A hand-operated cutter for plastic duct up to 64 mm needs 20,000 blades a year that can be resharpened and will stand rain. With the blade shut and its pivot at (0, 0), in mm, the duct's cradle has a 35 mm radius about (-8, 43.7); the blade turns on an 8.96 mm sleeve in a 3.4 mm slot of 80.2 mm radius, and opens 106.5° anticlockwise. Two pawls with 1.2 mm round tips, centred on a 44 mm radius, act at -72° (feeding 7° a stroke) and at -43° (holding); the feed pawl pushes with 3.4 kN, the other holds up to 3.8 kN, a 6 mm stop pin is pressed in at 22 mm radius and 172°, and a 3 mm spring stud is riveted in at 17.5 mm and -100°.

One plate has to cut and also carry up to 3.8 kN on its teeth, so I use 3 mm stainless steel 420. It is blanked from strip, its teeth are milled, and after hardening the faces, bore and bevels are ground.

The cutting side has two edges meeting in a blunt point, which enters the duct first. The main edge is 55.3 mm long and shuts 3.1 mm beyond the cradle, so it severs the far wall. Its tip swings at 79.4 mm, which leaves 0.8 mm in the slot. Bevels 17.5 mm wide thin the plate to a 0.3 mm land, and a 17° hone on each side forms the edge.

Nineteen teeth at 7° cover 133°. That is more than the swing, because the holding pawl works farther round than the feeding one. The gullets are rounded to 1.25 mm, to bed the pawl tips and ease the stress at the roots. The tooth roots remain the place to test first.

CAD program (FreeCAD, mm):

```python
"""Blade."""

import FreeCAD as App
import Part
from FreeCAD import Vector
from math import cos, radians, sin, tan


def radial(radius, angle, centre=(0, 0)):
    return centre[0] + radius * cos(radians(angle)), centre[1] + radius * sin(radians(angle))


SLEEVE_D = 9
TRACK_R = 42.5
BLADE_T, BLADE_R = 3, 79.5
POINT, EDGE_ANGLE, EDGE_L, HEEL_ANGLE, HEEL_L = (22, 15.8), 68.5, 55.3, 222, 15
BEVEL_W, LAND, HONE_ANGLE = 17.5, 0.3, 17
PITCH = 7
DRIVE_SEAT = -72
SPARE_TEETH = 3
TEETH = 19
LAST_SEAT = DRIVE_SEAT + SPARE_TEETH * PITCH
TOOTH = [(46.7, -2, 0.75), (41.25, -1.2, 1.25)]  # crest and gullet: radius, degrees from the gullet's centre, rounding
RATCHET = [(*radial(r, LAST_SEAT - k * PITCH + a), f) for k in reversed(range(TEETH + 1)) for r, a, f in TOOTH][1:-1]
BLADE = [POINT, radial(EDGE_L, EDGE_ANGLE, POINT), (24.5, 76.8, 22), (-2.5, 52.5, 60), (-30.5, 3.5, 4), *RATCHET,
         (*radial(TRACK_R, LAST_SEAT - 1.4), 2), (8.5, -21, 25), (*radial(HEEL_L + 3, HEEL_ANGLE, POINT), 6)]
STOP_R = 22
STOP_ANGLE = 172
STOP_D = 6
STOP_PIN = radial(STOP_R, STOP_ANGLE)
STUD_R = 17.5
STUD_ANGLE = -100
STUD_D = 3
STUD = radial(STUD_R, STUD_ANGLE)


def profile(corners):
    """Closed outline from a sharp first corner; a corner's third number is its rounding."""
    first = Vector(*corners[0][:2])
    last = first
    edges = []
    for before, corner, after in zip(corners, corners[1:], corners[2:] + corners[:1]):
        at = Vector(*corner[:2])
        if not corner[2:]:
            edges.append(Part.LineSegment(last, at).toShape())
            last = at
            continue
        radius = corner[2]
        back = (Vector(*before[:2]) - at).normalize()
        ahead = (Vector(*after[:2]) - at).normalize()
        half = back.getAngle(ahead) / 2
        start = at + back * (radius / tan(half))
        middle = at + (back + ahead).normalize() * (radius / sin(half) - radius)
        end = at + ahead * (radius / tan(half))
        edges.append(Part.LineSegment(last, start).toShape())
        edges.append(Part.Arc(start, middle, end).toShape())
        last = end
    edges.append(Part.LineSegment(last, first).toShape())
    return Part.Wire(edges)


hone = LAND / 2 / (tan(radians(HONE_ANGLE)) - (BLADE_T - LAND) / 2 / BEVEL_W)
blade = Part.Face(profile(BLADE)).extrude(Vector(0, 0, BLADE_T)).translated(Vector(0, 0, -BLADE_T / 2))
for centre, diameter in (((0, 0), SLEEVE_D), (STUD, STUD_D), (STOP_PIN, STOP_D)):
    blade = blade.cut(Part.makeCylinder(diameter / 2, BLADE_T, Vector(*centre, -BLADE_T / 2)))

for angle, start, length in ((HEEL_ANGLE - 180, radial(HEEL_L, HEEL_ANGLE, POINT), BLADE_R), (EDGE_ANGLE, radial(-10, EDGE_ANGLE, POINT), BLADE_R)):
    section = [(0, 0), (hone, hone * tan(radians(HONE_ANGLE))), (BEVEL_W, BLADE_T / 2), (BEVEL_W, BLADE_T), (0, BLADE_T), (0, 0)]
    outline = Part.makePolygon([Vector(*radial(x, angle + 90, start), z) for x, z in section])
    bevel = Part.Face(outline).extrude(Vector(*radial(length, angle), 0))
    blade = blade.cut(bevel).cut(bevel.mirror(Vector(0, 0, 0), Vector(0, 0, 1)))

result = blade.removeSplitter()
Part.show(result)
```
